Riders hang trays, rod holders and similar gear beside the seat of an outdoor wheelchair. Each place needs a holder that takes the gear's stem.

- The stem is 20 mm square and upright. It drops in from above, rests on its own shoulder and lifts out by hand.
- The holder sits on the outer face of the seat rail, a steel tube 25.4 mm high, and may not stand above it.
- A moving track runs 42 mm outboard of that face.
- Gear weighs up to 5 kg, with its centre within 100 mm of the stem; allow double for bumps.
- The stem must not turn.
- Rain and grit must fall straight through.
- Hands and sleeves brush past it.
- Four per chair, 1,600 a year.

A short piece of square tube does the whole job: it stops the stem turning and is open at both ends for water and grit.

I use 25.4 mm tube with a 2 mm wall in S355. The 21.4 mm bore leaves 0.7 mm round the stem, enough for powder coat and some dirt. The price is play: the stem can lean about 3°.

It is 25.4 mm long, the full height of the rail. It could reach below the rail, and the stem would then lean less, but I keep it flush. Double weight at 100 mm makes 9.8 N·m, so the stem presses with about 390 N near the top and bottom edges. Standing on the rail's face, the socket leaves about 17 mm to the track.

Two saw cuts make the piece. Because its ends stay open to hands, it is tumbled to take off the sharp edges, then welded on and coated with the seat frame.

CAD program (CadQuery, mm):

```python
"""Accessory socket."""

import cadquery as cq

TUBE = 25.4
TUBE_WALL = 2
TUBE_R = 3


def oblong(width, height, length, radius):
    return (
        cq.Workplane("XY")
        .rect(width, height)
        .extrude(length)
        .edges("|Z")
        .fillet(radius)
    )


def sawn_tube(length, size=TUBE, wall=TUBE_WALL):
    """Box tube along z from 0."""
    bore = size - 2 * wall
    return oblong(size, size, length, TUBE_R).cut(oblong(bore, bore, length, TUBE_R - wall))


result = sawn_tube(TUBE)
```
